Just after a seal is pressed, two of these wheels hold the sheet down on driven rubber tyres while the ink is still wet, at 250 mm/s, and they must leave no visible track. Each sits on a hub with a seat 8 mm in diameter and a shoulder 11 mm in diameter; the hub's axis runs 8 mm above the paper, and the two wheels together press with about 1.5 N, from a spring and their own weight. A year's machines take 800.

A smooth rim would pick up ink and print it again one turn later. The answer is to touch the paper at as few places as possible.

The axis height fixes the outside at 16 mm. Around it I put 24 points, which gives a touch every 2.1 mm, close enough for the sheet not to flutter between them. Each tip is cut to about 0.2 mm wide, since a true needle would prick the paper. With 0.5 mm of thickness, a touch covers about 0.1 mm².

The valleys lie at 13 mm diameter, 1.5 mm clear of the ink. Between them and the bore a ring 2.4 mm wide is left, plenty for 0.75 N a wheel. The bore is 8.1 mm, which leaves 0.05 mm all round for adhesive on the seat.

Stainless foil does not rust in water-based ink, and a laser cuts the whole shape in one pass.

The part in FreeCAD (millimetres):

```python
"""Star wheel. One point lies toward +x."""

import FreeCAD as App
import Part
from FreeCAD import Vector

PINCH_D = 16
STAR_T, STAR_POINTS, STAR_ROOT, STAR_TIP, STAR_BORE = 0.5, 24, 13, 0.2, 8.1  # only their points touch the wet print

Z = Vector(0, 0, 1)

pitch = 360 / STAR_POINTS
tooth = [Vector(PINCH_D / 2 + STAR_TIP, 0, 0), App.Rotation(Z, pitch / 2).multVec(Vector(STAR_ROOT / 2, 0, 0))]
corners = [App.Rotation(Z, k * pitch).multVec(corner) for k in range(STAR_POINTS) for corner in tooth]
star = Part.Face(Part.makePolygon(corners + corners[:1])).extrude(Vector(0, 0, STAR_T))

# the seam of the cylinder lies in a gap between two points
rim = Part.makeCylinder(PINCH_D / 2, STAR_T).rotated(Vector(0, 0, 0), Z, pitch / 2)
star = star.common(rim)
star = star.cut(Part.makeCylinder(STAR_BORE / 2, STAR_T))

result = star
Part.show(result)
```
